- First gear on the motor shaft of three small drives in a cleaning robot.
- Shaft: steel, 1.5 mm, ending 5.4 mm from the motor's face. Knurled near its end over 2.7 mm; the knurl stands 0.04 mm proud.
- Mating gear: acetal, 40 teeth, module 0.4, 20° pressure angle, profile shift -0.3, centre distance 10.0 mm. Its teeth lie 2.6 to 4.6 mm from the motor's face.
- Reduction in this stage: 4 to 1.
- Two screw heads, 3.2 mm across, sit 4.5 mm or more from the axis and reach 2.7 mm from the motor's face.
- Up to 7,200 rpm in both directions; about 2 mN m when the drive jams.
- Closed case, no oil.
- 150,000 a year.

Four to one against 40 teeth means 10 teeth. That few would be deeply undercut at the root, so I shift the profile out by 0.3 to lessen it; the mating gear's -0.3 balances this at the 10.0 mm centre distance.

Acetal moulds to fine teeth and runs dry under a light load. The mating gear is acetal too, though, and such a pair wears faster than acetal on nylon; its wear over the drives' life is still to be tested. All teeth lie in one mould plate, so halves cannot be out of step.

- **Width:** 3.2 mm, from 2.2 to 5.4 mm off the motor's face. It covers the mating teeth with 0.4 mm to spare on one side and 0.8 on the other.
- **Tip radius:** 2.48 mm, which passes inside the screw heads at 2.9 mm.
- **Bore:** 1.485 mm, 1% under the shaft. The press fit centres it and the knurl bites in to carry torque. A lead-in of 0.2 mm starts it straight.
- **Wall between bore and tooth root:** 0.88 mm.

In a jam the tooth force is 2 / 2 = 1 N, only about 4 MPa at the root.

The part in CadQuery (millimetres):

```python
"""Pinion. z = 0 is its far end, 5.4 from the motor's face; z runs toward the motor, and the bore's lead-in faces it."""

import math
import cadquery as cq

MODULE, SHIFT, BACKLASH = 0.4, 0.3, 0.08
PINION_TEETH = 10
PINION_W = 3.2
MOTOR_SHAFT_D = 1.5
TIGHT = 0.015


def polar(r, degrees):
    return r * math.cos(math.radians(degrees)), r * math.sin(math.radians(degrees))


def seat(body, d, lead=0.3):
    """A straight hole with a lead-in."""
    return body.faces(">Z").workplane(origin=(0, 0, 0)).cskHole(d, d + 2 * lead, 90)


def teeth(count):
    """Involute teeth of 20 degrees, one on +x; the pinion's are shifted out."""
    pressure = math.radians(20)
    pitch = MODULE * count / 2
    base, root, tip = pitch * math.cos(pressure), pitch - MODULE * (1.25 - SHIFT), pitch + MODULE * (0.9 + SHIFT)

    def half(r):
        roll = math.acos(min(base / r, 1))
        return math.degrees((math.pi / 2 + 2 * SHIFT * math.tan(pressure)) / count - BACKLASH / 4 / pitch + math.tan(pressure) - pressure - math.tan(roll) + roll)

    radii = [root, *(base + (tip - base) * k / 4 for k in range(5))]
    plan = cq.Workplane("XY").moveTo(*polar(root, -half(root)))
    for k in range(count):
        at, step = 360 * k / count, 360 / count
        plan = (
            plan.spline([polar(r, at - half(r)) for r in radii[1:]], includeCurrent=True)
            .threePointArc(polar(tip, at), polar(tip, at + half(tip)))
            .spline([polar(r, at + half(r)) for r in radii[-2::-1]], includeCurrent=True)
            .threePointArc(polar(root, at + step / 2), polar(root, at + step - half(root)))
        )
    return plan.close()


pinion = teeth(PINION_TEETH).extrude(PINION_W)
result = seat(pinion, MOTOR_SHAFT_D - TIGHT, 0.2)
```
